An extraction duct rides along with a robot's carriage, and its outlet drags in the slot of a floor trunk. The duct needs a second hold below the frame's cross tube, which is a 60 mm square tube with corners rounded by 8 mm. The clamp's foot must be flush with that tube's outer face and 455 mm below its underside; the duct's axis is 115 mm further out. The clamp has an M10 thread in its foot, so its screw comes from the support's side. Dragging can load the clamp with 360 N along the track. The hall is dusty, and the part is painted with its frame. One per machine, 150 a year.

A short cantilever with one screw hole is a job for a sawn length of square tube, welded under the cross tube. Its flat side seats the clamp's foot, and it is set flush with the cross tube's outer face. There the cross tube's corner curves away, so the outer wall of the sawn end stands 2 to 8 mm clear of it, and the weld must fill this gap.

I choose S235 tube, 40 × 40 × 3 mm. At the weld, 360 N × 455 mm = 164 N m bends a section modulus of 4700 mm³ with 35 MPa, and the clamp's foot moves about 0.6 mm. The load acts at the duct's axis, 135 mm from the tube's, so it also twists the tube with 49 N m. That adds only about 6 MPa of shear, but the duct moves about 0.8 mm. The length is 490 mm, which leaves 35 mm below the screw.

The screw's head bears inside the tube, on the wall next to the clamp. That wall has an 11 mm hole. The opposite wall has an 18 mm one, through which the 16 mm head and its key pass. This way the screw clamps a single wall and can't crush the tube. The large hole is near the free end, where there is hardly any bending.

CAD program (CadQuery, mm):

```python
"""Duct hanger. It lies along X: the welded top end is at 0, and +X points down. The clamp sits on the -Z side."""

import cadquery as cq

CLEARANCE = 11  # M10
CAP_HEAD = 16

FRAME = 60
FRAME_Z = 925
CLAMP_Z = 440

# box tube
w, h, wall = 40, 40, 3
r = 2 * wall
length = 490

outside = cq.Workplane("YZ").rect(w, h).extrude(length).edges("|X").fillet(r)
inside = cq.Workplane("YZ").rect(w - 2 * wall, h - 2 * wall).extrude(length).edges("|X").fillet(r - wall)

# Holes for screws whose heads bear inside a square tube: the far wall lets head and key pass.
screw_x = FRAME_Z - FRAME / 2 - CLAMP_Z
far_wall = cq.Workplane("XY", origin=(screw_x, 0, h / 2))
head_hole = far_wall.circle((CAP_HEAD + 2) / 2).extrude(-wall)
screw_hole = far_wall.circle(CLEARANCE / 2).extrude(-h)

result = outside.cut(inside).cut(head_hole).cut(screw_hole)
```
